- Cross wall between the two side plates of an unmanned helicopter. It holds the front end of the box beam that carries the rear landing leg, and closes the battery bay.
- Datum: the beam's axis at its front end; z aft, y up.
- Side plates: inner faces 112 mm apart, M4 screws at z -6 and y -32, 4 and 40.
- Beam: 50 × 100 mm outside, 44 × 94 inside. Two M5 screws through each side at z 10, y ±30.
- Battery: its rear face is at z -17. Two rubber buffers, 15 mm across and 15 long with 10 mm M4 studs, steady it at y 0, 17.4 mm either side of the axis.
- Hard landing: 2.07 kN up at the foot, 418 mm aft. The beam is also held 97 mm aft.
- Weight matters; outdoors.
- 60 a year.

First the load. The beam pivots on its second support, so its front end pushes down with about 2.07 × 321 / 87 = 7.6 kN, taken at the M5 screws. Six M4 screws pass that to the side plates, 1.3 kN each downward. They stand 16 mm ahead of the M5 screws, and that couple, 7.6 × 16 = 122 N m, adds 122 / (4 × 36) = 0.85 kN fore and aft on the upper and lower four: 1.5 kN in all on each of those.

The beam slides over a spigot, 43.6 × 93.4 mm and 18 mm long. The four M5 screws thread into it from the sides and take 1.9 kN each. Wall and spigot are one piece, milled from 6061 plate from both sides.

The wall is 12 mm thick, which gives the M4 edge threads room. Between them the front is hollowed to a 2 mm web with 7 mm corners. The web's face lies at z -2, so buffers 15 mm long just reach the battery. Their threads run on through the web into the spigot, where there is depth for the studs. A 24 × 84 mm window takes more weight out of the middle.

CAD program (CadQuery, mm):

```python
"""Rear bulkhead. Closes the battery bay; the beam sits on its spigot. Its z points aft."""

import cadquery as cq

LEFT = (1, 0, 0)
UP = (0, 0, 1)
SIDES = (1, -1)
PITCH = {3: 0.5, 4: 0.7, 5: 0.8, 6: 1, 8: 1.25}
FRAME_HALF = 56
REAR_WALL_T = 12
REAR_WALL_SCREWS = (-32, 4, 40)
STERN_W = 50
STERN_H = 100
STERN_WALL = 3
STERN_SCREWS = [(10, -30), (10, 30)]
SPIGOT_W = STERN_W - 2 * STERN_WALL - 0.4
BUFFER_X = 17.4


def rounded_rect(w, h, r):
    return cq.Sketch().rect(w, h).vertices().fillet(r)


def drilled(at, way, d, depth):
    return cq.Workplane(cq.Plane(origin=at, normal=way)).circle(d / 2).extrude(depth)


def tapped(at, way, d, depth):
    """A blind thread, and its core hole two pitches deeper."""
    core = drilled(at, way, d - PITCH[d], depth + 2 * PITCH[d])
    return drilled(at, way, d, depth).union(core)


wall = (
    cq.Workplane("XY")
    .polyline([(-FRAME_HALF, 50), (-FRAME_HALF, -42), (-25, -50), (25, -50), (FRAME_HALF, -42), (FRAME_HALF, 50)])
    .close()
    .extrude(-REAR_WALL_T)
    .edges("|Z")
    .fillet(2)
)
spigot = cq.Workplane("XY").placeSketch(rounded_rect(SPIGOT_W, STERN_H - 2 * STERN_WALL - 0.6, 4)).extrude(18)
opening = cq.Workplane("XY").placeSketch(rounded_rect(24, 84, 7)).extrude(20, both=True)
pocket = cq.Workplane("XY", origin=(0, 3, -2)).placeSketch(rounded_rect(84, 78, 7)).extrude(-REAR_WALL_T)

part = wall.union(spigot).cut(opening).cut(pocket)

for back, z in STERN_SCREWS:
    part = part.cut(drilled((-STERN_W / 2, z, back), LEFT, 5, STERN_W))

for s in SIDES:
    # M4 in both edges, which stand between the side plates
    for y in REAR_WALL_SCREWS:
        part = part.cut(tapped((s * FRAME_HALF, y, -REAR_WALL_T / 2), (-s, 0, 0), 4, 9.5))
    part = part.cut(tapped((s * BUFFER_X, 0, -2), UP, 4, 11.5))

result = part
```
